- Hinges the foot of a large air cylinder to a lifting arm's turntable.
- The cylinder's clevis has two ears with 30 bores; the ears are 90 apart inside and 170 over their outer faces.
- Between them stands a fixed boss with two plain bushes of 30 bore, each 26 long and centred 31 from the middle.
- The cylinder pulls with 11.3 kN at 0.6 MPa, and swings about 4° during a lift.
- The pin must come out with hand tools when the cylinder is changed, and can be reached from both sides.
- Dry hall; 60 a year.

Each side carries 5.65 kN, with 34 mm from the ear's middle to the bush's middle. That bends the pin with 192 N m, or 72 MPa on a 30 shank, which C45 carries easily.

The pin is turned from bar to 29.96, a running fit in the bushes. A head 38 across and 3 thick stops it on one ear. A groove for a standard 30 mm circlip starts 170.6 under the head, which leaves 0.6 of end play over the 170 clevis. So the pin is secured without threads and comes out after one ring is removed. It is zinc plated against rust.

The model, in build123d:

```python
"""Foot pin, drawn head up: the head meets its ear on z = 0, and the middle of the clevis lies at z = -85."""

from build123d import *

EDGE = 0.5  # lead-in on turned edges
RUN = 0.04  # on diameter, off a pin
PIN_PLAY = 0.6
CIRCLIP = {12: (11.5, 1, 1.1), 16: (15.2, 1, 1.1), 20: (19, 1.2, 1.3), 30: (28.6, 1.5, 1.6)}  # DIN 471: groove, thickness, slot
CLEVIS_W = 170
FOOT_PIN = 30


def half_section(start, outside, inside=None, edge=EDGE):
    """Half of a turned piece, for revolve. outside and inside are steps (diameter, up to z) from start; outer corners get a lead-in."""
    def stairs(steps):
        lows = [start] + [z for _, z in steps[:-1]]
        return [Vector(d / 2, z) for (d, high), low in zip(steps, lows) for z in (low, high)]

    corners, points = stairs(outside) + stairs(inside or [(0, outside[-1][1])])[::-1], []
    for before, corner, after in zip(corners[-1:] + corners[:-1], corners, corners[1:] + corners[:1]):
        a, b = before - corner, after - corner
        broken = corner.X > 0 and b.cross(a).Z > 0 and min(a.length, b.length) > 2.5 * edge
        points += [corner + a.normalized() * edge, corner + b.normalized() * edge] if broken else [corner]
    with BuildSketch(Plane.XZ) as sketch:
        Polygon(*points, align=None)
    return sketch.sketch


def groove(floor_d, low, high):
    """The room of a groove round the z axis."""
    with BuildPart() as ring:
        with BuildSketch(Plane.XY.offset(low)):
            Circle(floor_d / 2 + 4)
            Circle(floor_d / 2, mode=Mode.SUBTRACT)
        extrude(amount=high - low)
    return ring.part


d = FOOT_PIN
grip = CLEVIS_W

(floor, _, slot), seat = CIRCLIP[d], -grip - PIN_PLAY
with BuildPart() as pin:
    revolve(half_section(seat - slot - 2.5, [(d - RUN, 0), (d + 8, 3)]), Axis.Z)
    add(groove(floor, seat - slot, seat), mode=Mode.SUBTRACT)

result = pin.part
```
